Operators of a heated parts cleaner press its keys with wet, soapy fingers. One cover must close the whole control panel on the front wall, which is flat steel sheet. Datum: panel centre on the wall's outer face, x to the right, y up.

- Five key holes, 9 mm across, at (-42, -16), (-22, -16), (22, -16), (42, -16) and (0, -28) mm.
- A plunger 3 mm across stands in each hole, its tip 0.7 mm proud of the wall. It switches after 0.25 mm of travel and must not be pressed at rest.
- A display window of 72 x 24 mm is centred at (0, 17). Its pane lies flush with the wall and is carried by the cover. The display must be readable.
- No water may pass to the mains parts behind.
- 3,000 covers a year.
- The wall is free for 150 mm to each side and 80 mm up and down.

One unbroken film closes all six openings, so there is no joint round a key to seal. I chose clear PET, 0.3 mm thick: it bends under a finger, stands detergent and shows the display without a cut-out. Adhesive holds it to the wall.

The plungers stand 0.7 mm proud, so a flat film would rest on them and could hold the keys down. Each key therefore gets a dome, 18 mm across and 1.2 mm high inside. That leaves 0.5 mm of air over the tip. A full press takes 0.5 + 0.25 = 0.75 mm, so the dome never has to pass flat. The domes are shallow enough to be formed hot over a simple plate. At the keys' 20 mm spacing, 2 mm of flat film remains between neighbours.

The film measures 200 x 110 mm. At least 18 mm of bonded film lies between any dome and the outer edge, which gives water a long way to creep.

The model, in CadQuery:

```python
"""Overlay."""

import cadquery as cq

KEYS = [(-42, -16), (-22, -16), (22, -16), (42, -16), (0, -28)]  # time and heat down and up, start
KEY_PAD = 18
KEY_RISE = 1.2
OVERLAY_SIZE, OVERLAY_T = (200, 110), 0.3
UP = (True, True, False)


def under_overlay(t):
    """All that lies behind the film, up to t from its back: a dome over each key."""
    radius = (KEY_PAD ** 2 / 4 + KEY_RISE ** 2) / (2 * KEY_RISE)
    domes = (
        cq.Workplane("XY", origin=(0, 0, KEY_RISE - radius))
        .pushPoints(KEYS)
        .sphere(radius + t, angle1=72, combine=False)
    )
    return (
        cq.Workplane("XY", origin=(0, 0, -10))
        .box(OVERLAY_SIZE[0] + 20, OVERLAY_SIZE[1] + 20, 10 + t, centered=UP)
        .union(domes)
    )


result = (
    cq.Workplane("XY")
    .box(*OVERLAY_SIZE, 2 * (KEY_RISE + OVERLAY_T), centered=UP)
    .intersect(under_overlay(OVERLAY_T))
    .cut(under_overlay(0))
)
```
